A hand-turned catch that keeps two drone batteries in their bay. A quarter turn frees both.

- Datum: the spindle's axis and the floor of the round recesses, 49 mm across and 0.5 mm deep, in the packs' rear faces.
- The packs lie left and right of the axis and slide out past the knob, their inner flanks 9.4 mm apart. Between them, just ahead of the datum, stands a post 8 mm wide.
- Spindle: 5 mm, ending 6.4 mm behind the datum. Two flats, 4 mm apart, start at 1.4 mm and lie at 45° to the locked direction. An M2.5 thread in its end takes a button-head screw.
- Two ball plungers, 3.5 x 9 mm, work at 17.5 mm either side of the axis, facing the packs.
- Each pack can push rearward with 40 N in a 3 g jolt.
- Used with gloves, in rain and cold. 1,000 a year.

The knob must cover both packs when it lies across, and hide between them when upright. That gives a slim bar, 46 mm long and 8.6 mm wide, with 0.4 mm to each passing pack. Its 10.9 mm height gives fingers something to turn.

Glass-filled nylon suits the knocks, and a two-part mould makes it in one shot. The sides lean 4°. Two pockets from below keep the walls near 2 mm. If a pack pushed with its full 40 N at the very tip, the weakest section, at the spindle's bore, would see roughly 16 MPa.

The spindle's bore has two flats set at 45°, so the knob goes on in line with the lock. A screw through a 2.5 mm web holds it, with its head in a 5 mm well. Two 3.7 mm bores take the plungers, which are glued. The lower edge is chamfered by 0.8 mm.

The model, in CadQuery:

```python
"""Lock knob: z runs rearward from the recess floor, so its underside faces the packs; x runs along the bar."""

import cadquery as cq

SIDES = (-1, 1)
DRAFT = 0.5
SHELL = 2  # roof over the pockets
FINE_CLEAR = 2.7
FINE_HEAD_ROOM = 5
PACK_BACK = 138.6
LOCK_RECESS = 0.5
POST_EDGE = 0.8
SPINDLE_D = 5
SPINDLE_Y = (125, 144.5)
SPINDLE_FLAT = 2
FLAT_START = 139.5
KNOB, KNOB_Y, KNOB_SCREW_Y, LOCK_ANGLE = (46, 8.6), (PACK_BACK - LOCK_RECESS, 149), 147, 45
DETENT_R = 17.5
DETENT_D = 3.5
DETENT_LONG = 9
DETENT_GAP = 0.12


def knob_well():
    return (
        cq.Workplane("XY", origin=(0, 0, KNOB_SCREW_Y - KNOB_Y[0]))
        .circle(FINE_HEAD_ROOM / 2)
        .extrude(KNOB_Y[1] - KNOB_SCREW_Y + 1)
    )


depth, seat = KNOB_Y[1] - KNOB_Y[0], SPINDLE_Y[1] - KNOB_Y[0]

knob = (
    cq.Workplane("XY")
    .slot2D(*KNOB)
    .extrude(depth, taper=4)
    .faces(">Z").edges().fillet(0.8)
    .faces("<Z").edges().chamfer(POST_EDGE)
)

pockets = (
    cq.Workplane("XY")
    .pushPoints([(side * 9.4, 0) for side in SIDES])
    .slot2D(9.2, KNOB[1] - 3.6)
    .extrude(depth - SHELL, taper=4)
)
detents = (
    cq.Workplane("XY")
    .pushPoints([(s * DETENT_R, 0) for s in SIDES])
    .circle((DETENT_D + 0.2) / 2)
    .extrude(DETENT_LONG + DETENT_GAP, taper=DRAFT)
)
spindle = cq.Workplane("XY").circle((SPINDLE_D + 0.15) / 2).extrude(seat, taper=DRAFT)
knob = knob.cut(pockets).cut(detents).cut(spindle)

key_x = (SPINDLE_FLAT + 0.03, SPINDLE_D / 2 + 0.2)
key_z = FLAT_START - KNOB_Y[0] + 0.2
keys = (
    cq.Workplane("XY", origin=(0, 0, key_z))
    .polarArray(sum(key_x) / 2, LOCK_ANGLE, 360, 2)
    .rect(key_x[1] - key_x[0], 3.6)
    .extrude(seat - key_z)
)
screw = cq.Workplane("XY", origin=(0, 0, seat)).circle(FINE_CLEAR / 2).extrude(depth)
knob = knob.union(keys).cut(screw).cut(knob_well())

result = knob
```
